The head of a robot's locker has a sloping control panel at each end. Four short struts, two per slope, hold these panels and join the frame members below and above.

- Each strut fills a gap of 94.75 mm between two parallel faces, 30 mm deep. At both ends an M8 x 20 screw comes in on the strut's axis, after passing 2.1 mm of the neighbour.
- The control panel's flange lies on the inner side face. It needs M5 threads on that face's centre line, 25 mm either side of mid-length.
- A side panel's flange lies on the underside, with one M5 thread at mid-length.
- Folded panels scatter by some tenths, so the M5 threads should be able to shift along the strut.
- Load: a slap on the stop button, taken as 200 N.
- Section no larger than 30 by 30.
- 80 a year.

A 200 N slap at mid-length bends the strut with 200 × 95 / 4 = 4,750 N mm at most, which is little for any 30 mm aluminium section. The fixings decide instead.

I take anodised 30 by 30 slotted profile in 6063-T6 and saw it to 94.75 mm. Its four 8 mm slots take M5 slot nuts on the inner face and the underside, and the nuts slide to wherever a panel's holes fall. A solid bar would need three drilled and tapped holes that can't move.

The profile's 6.8 mm core is the tapping size for M8, so both ends are tapped straight into it, 22 mm deep. The screws reach 17.9 mm in, and between the two threads about 50 mm of core is left. Saw and tap are the only operations.

CAD program (build123d, mm):

```python
"""Slope bar."""

import functools
import math
from build123d import *

COS45 = math.sqrt(0.5)
ON_FLOOR = (Align.CENTER, Align.CENTER, Align.MIN)
POST, RAIL = 30, 20
SLOT_8 = (8.2, 2.1, 16.5, 4.75, 9)  # profile 30: opening, lip, room, depth of the room's sides, depth
SLOT_6 = (6.2, 1.6, 10.5, 3.7, 6.1)  # profile 20
POST_CORE, RAIL_CORE = 6.8, 4.2
HEAD_RISE = 67
SLOPE_L = HEAD_RISE / COS45
UP = (0, 0, 1)
DOWN = (0, 0, -1)
LEFT = (1, 0, 0)
BEHIND = (0, 1, 0)


def spot(origin, out=UP, across=None):
    """A place whose z points along out."""
    return Plane(origin, across or (BEHIND if abs(Vector(out).normalized().X) > 0.5 else LEFT), out).location


def outline(*corners):
    """A polygon; a corner's third number is its radius."""
    with BuildSketch() as sketch:
        Polygon(*(c[:2] for c in corners), align=None)
        for x, y, radius in (c for c in corners if len(c) > 2 and c[2]):
            fillet(sketch.vertices().sort_by_distance((x, y, 0))[0], radius)
    return sketch.sketch


def drill(d, points, along=UP, depth=None):
    """Holes in the part being built: from each point to a depth, or through the sheet at that point."""
    with Locations(*(spot(p, along) for p in points)):
        Cylinder(d / 2, depth or 16, align=ON_FLOOR if depth else Align.CENTER, mode=Mode.SUBTRACT)


def slot_section(slot):
    """A T-slot that opens on y = 0 and lies below it."""
    opening, lip, room, side, deep = slot
    half = [(opening / 2, 0), (opening / 2, -lip), (room / 2, -lip), (room / 2, -side), (room / 2 - deep + side, -deep)]
    return outline(*half, *((-x, y) for x, y in half[::-1]))


@functools.cache
def profile_section(size):
    with BuildSketch() as section:
        RectangleRounded(size, size, size / 15)
        with PolarLocations(size / 2, 4):
            add(slot_section(SLOT_8 if size == POST else SLOT_6), rotation=-90, mode=Mode.SUBTRACT)
        Circle((POST_CORE if size == POST else RAIL_CORE) / 2, mode=Mode.SUBTRACT)
        if size == POST:
            with GridLocations(23.2, 23.2, 2, 2):
                Circle(1.8, mode=Mode.SUBTRACT)
    return section.sketch


CORE_THREADS = {POST: (8, 22), RAIL: (5, 18)}  # thread and its depth
size = POST
length = SLOPE_L
top = None

thread, deep = CORE_THREADS[size]
with BuildPart() as bar:
    extrude(profile_section(size), amount=length / 2, both=True)
    drill(thread, [(0, 0, -length / 2)], UP, deep)
    drill(thread, [(0, 0, length / 2)], DOWN, top or deep)

result = bar.part
```
